A petrol twin, 2.6 kg with its propeller, stands off a drone's firewall on four posts, so that its carburettor and filter have room. We need 240 posts a year.

Along each post's axis, from the firewall's rear face:

- a washer, 15 mm across and 1.2 mm thick;
- the post;
- a rubber mount, 20 mm across and 15 mm long, with an M5 stud that reaches 8 mm into the post;
- the engine's back plate, at 75 mm.

An M5 screw comes through the firewall from the front and reaches 7.6 mm into the post. The posts stand on a 72 mm square. The mount is screwed in after the post is fixed, so the post must be held against turning in a narrow space.

At 3 g each post carries about 20 N sideways at the mount's far end. The engine shakes it at up to 7,500 rpm, near hot and oily parts.

Subtracting washer and mount from 75 mm leaves a post 58.8 mm long. It is turned from 12 mm 6061-T6 bar, which is light and doesn't mind heat or oil.

Both ends are tapped M5, with 14 mm of full thread. That is more than the 8 mm stud and the 7.6 mm of screw need, so neither can bottom before it clamps. The two holes leave about 23 mm of solid metal in the middle.

Sideways load is small: 20 N × 74 mm = 1.5 N m at the firewall. Round an M5 hole the 12 mm section has a modulus of 165 mm³, so it sees 9 MPa, low enough for years of shaking.

A 3 mm hole crosses the solid middle. A tommy bar in it holds the post while the mount is tightened, which takes less room than a spanner on flats. The ends have 0.5 mm chamfers.

CAD program (CadQuery, mm):

```python
"""Engine post. Tapped M5 at both ends; a tommy bar in the cross hole holds it.

z runs aft from the post's front end, which lies on the washer, 1.2 mm behind the firewall's rear face.
The y of firewall and engine counts from the drone's nose.
"""

import math
import cadquery as cq

THICK_PLY = 6
LARGE_WASHER = (15, 5.3, 1.2)
FIREWALL_Y = 1637
ENGINE = (0, 1715, 365)  # the middle of its back plate
ENGINE_POST_D = 12
MOUNT = (20, 15)
POST_THREAD, POST_HOLE = 14, 3
ENGINE_POST_Y = FIREWALL_Y + THICK_PLY / 2 + LARGE_WASHER[2]
ENGINE_POST_L = ENGINE[1] - MOUNT[1] - ENGINE_POST_Y


def tapped(d, pitch, depth):
    """A blind tapped hole from z = 0 up, with the drill's run-on and point."""
    core, drilled_to = (d - pitch) / 2, depth + 3 * pitch
    return (
        cq.Workplane("XZ")
        .polyline([(0, 0), (d / 2, 0), (d / 2, depth), (core, depth), (core, drilled_to), (0, drilled_to + core / math.tan(math.radians(59)))])
        .close()
        .revolve(360, (0, 0), (0, 1))
    )


post = (
    cq.Workplane("XY")
    .circle(ENGINE_POST_D / 2)
    .extrude(ENGINE_POST_L)
    .edges("%CIRCLE")
    .chamfer(0.5)
    .cut(tapped(5, 0.8, POST_THREAD))
    .cut(tapped(5, 0.8, POST_THREAD).rotate((0, 0, 0), (1, 0, 0), 180).translate((0, 0, ENGINE_POST_L)))
    .cut(cq.Workplane("YZ", origin=(0, 0, ENGINE_POST_L / 2)).circle(POST_HOLE / 2).extrude(ENGINE_POST_D, both=True))
)

result = post
```
